The leg crankshaft of a walking manikin takes its drive from a belt, passes some on to a second belt and swings both legs, at up to 63 rev/min. From its middle, bearings on adapter sleeves for a 20 mm shaft sit in housings 67 mm wide, centred 76 mm to each side; two pulleys, bored 25 H7 with 8 mm keyways, fill the space from 40 mm on one side to 20 mm on the other, the driven one being the outer 24 mm; and two crank plates, nominally 8 mm thick but sometimes rolled thinner, have their inner faces at 118 mm, with 20.2 mm eyes flattened to 15.1 mm, and are each held on by a cap under an M8 screw. The driven pulley brings 40 N m at peak, of which the cranks take 30; two shafts are needed a year.

Bright C45 shafting of 25 mm fits the pulleys as it comes, so only the ends are turned. The journals are 19.96 mm and begin 41 mm from the middle, which keeps the shoulders 1.5 mm clear of the housings. At 30 N m they see 19 MPa in torsion.

One keyway, 50 mm long and 4 mm deep, serves both pulleys. The shaft's curve leaves its side 3.3 mm high, which takes 40 / 0.0102 = 3.9 kN over 15 × 3.3 mm under the driven pulley, or 79 MPa.

From 118 mm outward, flats 15 mm apart drive the cranks, and the steps where they begin stop each crank endwise. The shaft ends at 125.2 mm, 0.8 mm under the crank's nominal face, so the cap presses on the crank and not on the shaft, even with thin plate. Each end is tapped M8, 17 mm deep.

CAD program (CadQuery, mm):

```python
"""Leg shaft."""

import math
import cadquery as cq

SHAFT_D, JOURNAL_D, JOURNAL_PLAY = 25, 20, 0.04  # journals h9, for adapter sleeves H 205
BLOCK_W = 67
LEG_BLOCK_X = 76
KEY_W = 8
KEY_SINK = 4
LEG_KEY_L = 50
LEG_KEY_X = -10
CRANK_T = 8
LEG_CRANK_X = 118
LEG_FLATS = 15
END_CAP_GAP = 0.8  # over the shaft's end, so that the cap clamps a crank of the thinnest rolled plate too
PITCH = {3: 0.5, 4: 0.7, 5: 0.8, 6: 1, 8: 1.25, 10: 1.5, 12: 1.75}  # ISO 261 coarse
TAP_DRILL = {3: 2.5, 4: 3.3, 5: 4.2, 6: 5, 8: 6.8, 10: 8.5, 12: 10.2}


def tapped(z, size, length):
    """A tapped hole, down from z, with the drill's 118 degree point; the drill runs on past the thread that is needed."""
    r = TAP_DRILL[size] / 2
    depth = length + 2 * PITCH[size] + 0.3 * TAP_DRILL[size]
    point = r / math.tan(math.radians(59))
    return (
        cq.Workplane("XZ", origin=(0, 0, z))
        .polyline([(0, 1), (size / 2, 1), (size / 2, -length), (r, -length), (r, point - depth), (0, -depth)])
        .close()
        .revolve(360, (0, 0), (0, 1))
    )


LEG_SHAFT_HALF = LEG_CRANK_X + CRANK_T - END_CAP_GAP
LEG_SHAFT_STEP = LEG_BLOCK_X - BLOCK_W / 2 - 1.5

journals = (
    cq.Workplane("XY")
    .cylinder(2 * LEG_SHAFT_HALF, (JOURNAL_D - JOURNAL_PLAY) / 2)
    .faces("|Z").edges().chamfer(0.5)
)
shaft = (
    cq.Workplane("XY")
    .cylinder(2 * LEG_SHAFT_STEP, SHAFT_D / 2)
    .faces("|Z").edges().chamfer(0.5)
    .union(journals)
)

keyway = (
    cq.Workplane("YZ", origin=(SHAFT_D / 2 - KEY_SINK, 0, LEG_KEY_X))
    .slot2D(LEG_KEY_L, KEY_W, 90)
    .extrude(SHAFT_D)
)
shaft = shaft.cut(keyway)

# flats that drive the crank
flats = (
    cq.Workplane("XY", origin=(0, 0, LEG_CRANK_X))
    .pushPoints([(side * (LEG_FLATS + SHAFT_D) / 2, 0) for side in (1, -1)])
    .rect(SHAFT_D, 2 * SHAFT_D)
    .extrude(CRANK_T)
)
shaft = shaft.cut(flats).cut(flats.mirror("XY"))

end_hole = tapped(LEG_SHAFT_HALF, 8, 17)
shaft = shaft.cut(end_hole).cut(end_hole.mirror("XY"))

result = shaft
```
